A palletizing robot turns on a hollow reducer. This part joins the reducer's fixed output to the base. Heights are from the floor of the base's pocket.

- Base: pocket 364 mm across, 16 mm deep, open below inside 250 mm; sixteen M8 threads on a 344 mm circle; two 12 mm locating pins at 148 mm radius, 170° apart.
- Reducer output: face at 48 mm, 230 mm across, nine M16 threads on a 180 mm circle, reached from below; a 10 mm diamond pin on the same circle, midway between two of them.
- Turning parts: the reducer's case, 290 mm across, above 55 mm; the heads of its M12 screws, 154 to 172 mm from the axis, above 105 mm; a stop dog outside 178 mm radius, above 67 mm; the turret's rim, above 111 mm.
- A fixed cable tube, 80 mm across with an 88 x 5 mm collar under the output, is pressed into the centre of this part.
- Used grease gathers round the tube in the output's 102 mm bore, inside a 110 mm O-ring in the output's face, and must be let out to the side.
- Loads: 4.9 kN m of torque, 8.6 kN m of tilting; in a runaway, 40 kN sideways at 229 mm radius.
- Dusty hall; 150 a year.

The part passes torque and tilt between two screw circles at different heights, so it is a stepped dish. Ductile iron, sand-cast without a core, suits 150 a year. The flange's underside and the output's face look opposite ways and must be machined parallel.

The output sits on a 26 mm web in a pilot 4 mm deep. A recess 22 mm high below it hides the M16 heads. The 16 mm flange has 0.3 mm of play in the pocket, since the pins locate it.

Sixteen M8 at 24 kN hold 16 x 24 x 0.15 x 0.172 = 9.9 kN m by friction, twice the working peak. Tilt adds 4 x 8.6e6 / (16 x 344) = 6.3 kN to the worst screw, well under its preload. In a runaway the pins take what friction does not.

A neck rises to 99 mm round the turning case and shields it, 12 mm short of the rim and 6 mm short of the case's screw heads. Grease leaves by a 6 mm well and a plugged M12 side hole that runs between two of the M16 screws.

CAD program (build123d, mm):

```python
"""Reducer seat. The neck between base and turret: it carries the J1 reducer's output.

Z = 0 is the hall's floor; the floor of the base's pocket is at Z = 151.
"""

from math import cos, radians, sin, tan
from typing import NamedTuple
from build123d import *

LEAD_IN = 0.8
PITCH = {3: 0.5, 4: 0.7, 5: 0.8, 6: 1, 8: 1.25, 10: 1.5, 12: 1.75, 16: 2, 20: 2.5}
CLEARANCE = {3: 3.4, 4: 4.5, 5: 5.5, 6: 6.6, 8: 9, 10: 11, 12: 13.5, 16: 17.5}
TAP_DRILL = {3: 2.5, 4: 3.3, 5: 4.2, 6: 5, 8: 6.8, 10: 8.5, 12: 10.2, 16: 14, 20: 17.5}
HEAD = {3: 5.5, 4: 7, 5: 8.5, 6: 10, 8: 13, 10: 16, 12: 18, 16: 24}
COUNTERSINK = 2.24              # ISO 10642: head across, in diameters


def polar(r, angle, about=(0, 0)):
    return about[0] + r * cos(radians(angle)), about[1] + r * sin(radians(angle))


def ring(d, count, start=0, about=(0, 0)):
    return [polar(d / 2, start + 360 * k / count, about) for k in range(count)]


def up(z, x=0, y=0):
    return Plane((x, y, z), (1, 0, 0), (0, 0, 1))


def down(z, x=0, y=0):
    return Plane((x, y, z), (1, 0, 0), (0, 0, -1))


class Reducer(NamedTuple):
    flange: tuple               # diameter, thickness
    spigot: tuple               # diameter, length toward the motor
    nose: tuple                 # diameter, length toward the output
    output: tuple               # diameter, distance from the mounting face
    bore: float
    screws: list
    screw: int
    taps: tuple                 # in the output: (thread, places)
    dowel: float
    dowels: tuple               # places in the case's flange and in the output


J1_REDUCER = Reducer((350, 24), (290, 8), (290, 62), (230, 93), 102, ring(326, 9), 12, ((16, ring(180, 9)),), 10, ((-163, 0), (-90, 0)))
O_RING_DEPTH = 2
CONE_TOP = 167
SEAT_FLANGE_D, SEAT_BOTTOM, SEAT_D, SEAT_TOP = 364, 151, 328, 250
SEAT_ROOM_D, SEAT_FLOOR, SEAT_UNDER, SEAT_RECESS_D = 300, 203, 173, 262
SEAT_SCREWS = ring(344, 16, 11.25)
SEAT_PLAY = 0.3                                         # of its rim in the base
SEAT_DOWEL, SEAT_DOWELS = (12, 24), [polar(148, 20), polar(148, 190)]       # a round one at 20 degrees, then a diamond pin at 190; they fit one way only
DRAIN, DRAIN_WELL = 12, 6                               # a reducer's grease outlet, and the hole that leads to it
J1_DRAIN = (60, 186, 49)                                # angle, height, radius of the well
J1_FACE = 292                                           # where the reducer's flange meets the turret
J1_OUTPUT = J1_FACE - J1_REDUCER.output[1]
TUBE_D = 80
TUBE_COLLAR = (88, 5)


class Holes(NamedTuple):
    """Like holes that enter a face; the plane's Z points out of the metal."""
    plane: Plane
    spots: list
    d: float
    depth: float
    tap: int = 0
    thread: float = 0
    counterbore: tuple = ()
    countersink: float = 0
    point: float = 140
    ream: bool = False


class Seat(NamedTuple):
    """A stepped bore about the plane's Z: (diameter, depth) from the mouth inward."""
    plane: Plane
    steps: list


def on(plane, spots):
    """Places given in the piece's X and Y, as a face that looks along -Z sees them."""
    return [(x, -y) for x, y in spots] if plane.z_dir.Z < -0.5 else spots


def tapped(plane, spots, m, thread, depth=0):
    return Holes(plane, on(plane, spots), TAP_DRILL[m], depth or thread + 3 * PITCH[m], m, thread)


def clear(plane, spots, m, depth, sunk=0, countersunk=False):
    return Holes(plane, on(plane, spots), CLEARANCE[m], depth, counterbore=(HEAD[m] + 1.5, sunk) if sunk else (), countersink=COUNTERSINK * m * countersunk)


def reamed(plane, spots, d, depth):
    return Holes(plane, on(plane, spots), d, depth, ream=True)


def dowel_holes(plane, spots, d):
    """They take half of a dowel that is two diameters long."""
    return reamed(plane, spots, d, d + 1)


def drain(face, outside, angle, z, r):
    """A well in a reducer's seat, and the plugged hole that meets it from the side."""
    side = Plane((*polar(outside, angle), z), (0, 0, 1), (*polar(1, angle), 0))
    return dict(well=Holes(up(face), [polar(r, angle)], DRAIN_WELL, face - z), drain=tapped(side, [(0, 0)], DRAIN, 18, outside - r + 2)._replace(point=118))


def turned(profile):
    """A solid of revolution about Z from (radius, z) corners."""
    with BuildPart() as solid:
        with BuildSketch(Plane.XZ) as section:
            Polygon(*profile, align=None)
        revolve(section.sketch, Axis.Z)
    return solid.part


def drill(*patterns):
    for h in patterns:
        r, mouth = h.d / 2, []
        if h.tap:
            mouth = [(h.tap / 2, 0), (h.tap / 2, -h.thread)] + [(r, -h.thread)] * (h.thread < h.depth)
        elif h.counterbore:
            mouth = [(h.counterbore[0] / 2, 0), (h.counterbore[0] / 2, -h.counterbore[1]), (r, -h.counterbore[1])]
        elif h.countersink:
            mouth = [(h.countersink / 2, 0), (r, r - h.countersink / 2)]
        end = [] if h.tap and h.thread >= h.depth else [(r, -h.depth)]
        tool = turned([(0, 0), *(mouth or [(r, 0)]), *end, (0, -h.depth - r / tan(radians(h.point / 2)))])
        with Locations(*[h.plane.location * Pos(*spot) for spot in h.spots]):
            add(tool, mode=Mode.SUBTRACT)


def lead_in(top, depth):
    """Every step of a bore has one, except the shallow step for an O-ring."""
    return LEAD_IN * (depth - top > O_RING_DEPTH + 0.1)


def bore(*seats):
    for seat in seats:
        profile, top = [(0, 0)], 0
        for d, depth in seat.steps:
            profile += [(d / 2 + lead_in(top, depth), -top), *[(d / 2, -top - LEAD_IN)] * bool(lead_in(top, depth)), (d / 2, -depth)]
            top = depth
        add(seat.plane.location * turned(profile + [(0, -top)]), mode=Mode.SUBTRACT)


SEAT_BORE = Seat(up(SEAT_FLOOR), [(J1_REDUCER.output[0], SEAT_FLOOR - J1_OUTPUT), (TUBE_COLLAR[0] + 1, SEAT_FLOOR - J1_OUTPUT + TUBE_COLLAR[1]), (TUBE_D, SEAT_FLOOR - SEAT_UNDER)])
SEAT_HOLES = dict(
    rim=clear(up(CONE_TOP), SEAT_SCREWS, 8, CONE_TOP - SEAT_BOTTOM, 8.5),
    output=clear(up(J1_OUTPUT), J1_REDUCER.taps[0][1], 16, J1_OUTPUT - SEAT_UNDER),
    output_dowel=dowel_holes(up(J1_OUTPUT), J1_REDUCER.dowels[1:], J1_REDUCER.dowel),
    base_dowels=dowel_holes(down(SEAT_BOTTOM), SEAT_DOWELS, SEAT_DOWEL[0]),
    **drain(J1_OUTPUT, SEAT_D / 2, *J1_DRAIN))
SEAT_NECK = [(SEAT_D / 2, CONE_TOP), (SEAT_D / 2 - 1.6, SEAT_TOP), (SEAT_ROOM_D / 2, SEAT_TOP), (SEAT_ROOM_D / 2 - 1.3, SEAT_FLOOR + 4),
             (SEAT_ROOM_D / 2 - 5, SEAT_FLOOR), (0, SEAT_FLOOR)]

r = (SEAT_FLANGE_D - SEAT_PLAY) / 2
with BuildPart() as seat:
    add(turned([(0, SEAT_UNDER), (SEAT_RECESS_D / 2, SEAT_UNDER), (SEAT_RECESS_D / 2, SEAT_BOTTOM), (r, SEAT_BOTTOM), (r, CONE_TOP), *SEAT_NECK]))
    bore(SEAT_BORE)
    drill(*SEAT_HOLES.values())

result = seat.part
```
